This is the film round a syringe pump's touch screen. Take the display's centre as datum. The visible area is 95 × 54 mm and the glass 105.5 × 67 mm, in a panel opening of 106.5 × 68 mm. The glass lies 1 mm below your film's back. A 1.5 mm foam frame, 104.5 × 66 mm outside and 97.5 × 56 mm inside, is bonded to the film and squeezed between them.

Four countersunk screw heads, 6.8 mm across, sit at ±59 × ±30 mm and must be hidden. The panel's flat floor is 170 mm wide and runs from 52 mm above the datum to 58 mm below; its lower edge rises about 5 mm toward the sides. The housing gets a pocket to match your outline and thickness.

Fingers work on the glass itself. The panel is wiped with 70% ethanol, which must not get behind the screen. Quantity: 1,500 a year.

One film has to hide the screws, close the gap round the glass and leave the glass free to touch. I stamp it from 0.5 mm polycarbonate; it is flat, so outline and window come from one die. Bonded in its pocket it lies flush, and a cloth finds no raised outer edge to lift.

The window is 96.5 × 55 mm. That shows the whole visible area with at least 0.5 mm to spare, and still covers the foam's inner edge by 0.5 mm.

Outside, the film measures 136 × 101 mm. This leaves a bonded border at least 13 mm wide round the panel opening, and the film reaches 5.6 mm past the screw heads at the sides. The corners have a 15 mm radius, because a sharp corner peels first. The lower edge is bowed by 3 mm, so that it runs nearly parallel to the edge of the panel's floor. How the bond stands up to ethanol is to be tested.

CAD program (build123d, mm):

```python
"""Overlay. The origin lies on the film's back, 53 mm above the display's centre; y points up the panel, z out of it."""

from build123d import *

OVERLAY_W, OVERLAY_TOP, OVERLAY_END, OVERLAY_R, OVERLAY_T = 136, 5.5, 106.5, 15, 0.5
SCREEN_AT = 53
SCREEN = (96.5, 55)
CUT = Mode.SUBTRACT


def bowed(half_w, top, end, bow, r, sink=0):
    """An outline with a bowed lower edge; top and end count down from the origin."""
    with BuildSketch() as outline:
        with BuildLine():
            Polyline((-half_w, bow - end), (-half_w, -top), (half_w, -top), (half_w, bow - end))
            ThreePointArc((half_w, bow - end), (0, -end), (-half_w, bow - end))
        make_face()
        fillet(outline.vertices(), r)
    return outline.face().moved(Pos(0, 0, -sink))


def overlay_outline(grow=0):
    return bowed(OVERLAY_W / 2 + grow, OVERLAY_TOP - grow, OVERLAY_END + grow, 3, OVERLAY_R + grow)


with BuildPart() as overlay:
    with BuildSketch():
        add(overlay_outline())
        with Locations((0, -SCREEN_AT)):
            RectangleRounded(*SCREEN, 0.8, mode=CUT)
    extrude(amount=OVERLAY_T)

result = overlay.part
```
